A signal lead of 5.5 mm diameter leaves the flat top of a plastic motor cover. Design the piece that seals it there to IP55 and holds it against a pull.

Put zero on the cover's top, midway between two 2.2 mm screws that stand 20 mm apart across the motor. A flat steel clamp plate, 1.5 mm thick, lies on the piece, and the screws draw it down to 6.5 mm above the cover. The lead leans 30 degrees forward from upright. Its axis leaves the plate's upper face, at 8 mm, 2 mm ahead of the screws' line.

The cover's front edge is 7.5 mm ahead of that line, and nothing may overhang it. The lead is threaded through before its plug is fitted, and it doesn't move in use. Coolant and oil mist reach the joint. Quantity: 3,000 a year.

One block of rubber can do both jobs if the plate squeezes it. NBR resists oil. The block is moulded 7.4 mm high, and the plate presses it to 6.5 mm, a squeeze of 12%. That seals it on the cover and closes its bore round the lead.

The bore has the lead's own diameter, 5.5 mm, and leans 30 degrees. It enters 2.6 mm behind the screws' line, so the body is 14 mm long to keep rubber round it at both faces. At 13 mm wide it has 3.75 mm beside the lead. The front stays 0.5 mm inside the cover's edge.

Two round ears, 7 mm across, take the screws through 2.5 mm holes, so the pressure falls on both sides of the lead. The sides have 1 degree of draft. In the mould, a pin from each half forms half of the slanted bore.

The part in CadQuery (millimetres):

```python
"""Encoder outlet."""

import cadquery as cq

DRAFT = 1
GLAND_H = 6.5
GLAND_W = 14
GLAND_SPAN = 20
GLAND_EAR = 7
GLAND_LEAN = 30
GLAND_CLEAR = 2.5
PLATE_T = 1.5
ENCODER_LEAD = 5.5
GLAND_SQUEEZE = 0.9  # the clamp plate presses the rubber onto the cover and round the lead
GLAND_EXIT = 2  # the lead leaves the clamp plate this far ahead of its screws
LEAD_WAY = cq.Location((0, GLAND_EXIT, GLAND_H + PLATE_T), (-GLAND_LEAN, 0, 0))  # the encoder lead, where it leaves the clamp plate


def gland_outline():
    """The encoder lead's outlet from above: a block between two round ears."""
    x, y = (GLAND_SPAN - GLAND_EAR) / 2, GLAND_W / 2
    ear_x, ear_y = GLAND_SPAN / 2, GLAND_EAR / 2
    corner, root = 3, 0.4
    return (
        cq.Workplane("XY")
        .moveTo(-x + corner, -y)
        .lineTo(x - corner, -y)
        .tangentArcPoint((x, -y + corner), relative=False)
        .lineTo(x, -ear_y - root)
        .tangentArcPoint((x + root, -ear_y), relative=False)
        .lineTo(ear_x, -ear_y)
        .tangentArcPoint((ear_x, ear_y), relative=False)
        .lineTo(x + root, ear_y)
        .tangentArcPoint((x, ear_y + root), relative=False)
        .lineTo(x, y - corner)
        .tangentArcPoint((x - corner, y), relative=False)
        .lineTo(-x + corner, y)
        .tangentArcPoint((-x, y - corner), relative=False)
        .lineTo(-x, ear_y + root)
        .tangentArcPoint((-x - root, ear_y), relative=False)
        .lineTo(-ear_x, ear_y)
        .tangentArcPoint((-ear_x, -ear_y), relative=False)
        .lineTo(-x - root, -ear_y)
        .tangentArcPoint((-x, -ear_y - root), relative=False)
        .lineTo(-x, -y + corner)
        .tangentArcPoint((-x + corner, -y), relative=False)
        .close()
    )


lead = cq.Workplane(cq.Plane(LEAD_WAY)).circle(ENCODER_LEAD / 2).extrude(2 * GLAND_H, both=True)

outlet = (
    gland_outline()
    .extrude(GLAND_H + GLAND_SQUEEZE, taper=DRAFT)
    .faces(">Z")
    .workplane(origin=(0, 0, 0))
    .pushPoints([(-GLAND_SPAN / 2, 0), (GLAND_SPAN / 2, 0)])
    .hole(GLAND_CLEAR)
    .cut(lead)
)

result = outlet
```
